Dirty water enters our pool cleaner through a throat in the hull's floor and goes straight into a lift-out basket. A seal must keep it from slipping sideways under the basket into the clean side, which is under slight suction.

Heights are from the floor's upper face. The throat's opening is 160 × 30 mm with 5 mm corners, and a collar stands round it, 164.5 × 34.5 mm at its foot. The basket has a rim on its underside, 169.4 × 39.4 mm outside and 2 mm wide, which comes to rest 3.5 mm above the floor. The rest of its underside is at 5.5 mm. Two screw bosses, 6 mm across and 5.5 mm high, stand on the floor near two of the throat's corners, 94 mm along and 19 mm across from its centre.

The owner drops the basket in by hand, often several times a week, so it must seat under little more than its own weight. The seal stays in the hull. A trace of leakage does no harm. 30,000 a year.

The basket brings little force, so the seal must be very soft. Open-cell foam, 5 mm thick, is pressed down by 1.5 mm under the rim, or 30%. It may weep a little, which is allowed here. A solid rubber ring would need far more force for the same travel.

The ring is cut flat from self-adhesive sheet on a steel-rule die and stuck to the floor. Its inner edge is 166 × 36 mm, which leaves about 0.75 mm round the collar, so it drops over and is centred by it. The ring is 8 mm wide, which gives the glue enough to hold.

Only the inner 1.7 mm of foam lies under the rim, so it must be laid close round the collar. The rest stays 0.5 mm below the basket's underside and doesn't lift it.

The screw bosses keep the ring from being wider. At 10 mm, two of its outer corners would clear them by only 0.04 mm. That is less than its 0.75 mm of play round the collar, so a corner could foul a boss by 0.7 mm and not lie flat. The 8 mm width leaves 2 mm there.

The model, in FreeCAD:

```python
"""Inlet seal. Self-adhesive; it keeps dirty water from passing between the chassis' inlet and the basket's.

Drawn in its place in the cleaner: z = 0 is the floor's upper face, and the throat's centre is at x = -102, y = 0.
"""

import FreeCAD as App
import Part
from FreeCAD import Vector

INLET_X, INLET = -102, (30, 160)
INLET_SEAL = (3, 8, 5)  # from the throat, wide, thick; the corners clear the floor's screw bosses by 2 mm


def inlet_prism(out, thick):
    length, width = INLET[0] + 2 * out, INLET[1] + 2 * out
    box = Part.makeBox(length, width, thick, Vector(INLET_X - length / 2, -width / 2, 0))
    corners = [e for e in box.Edges if e.BoundBox.ZLength > thick / 2]
    return box.makeFillet(5 + out, corners)


out, width, thick = INLET_SEAL
seal = inlet_prism(out + width, thick).cut(inlet_prism(out, thick))

result = seal
Part.show(result)
```
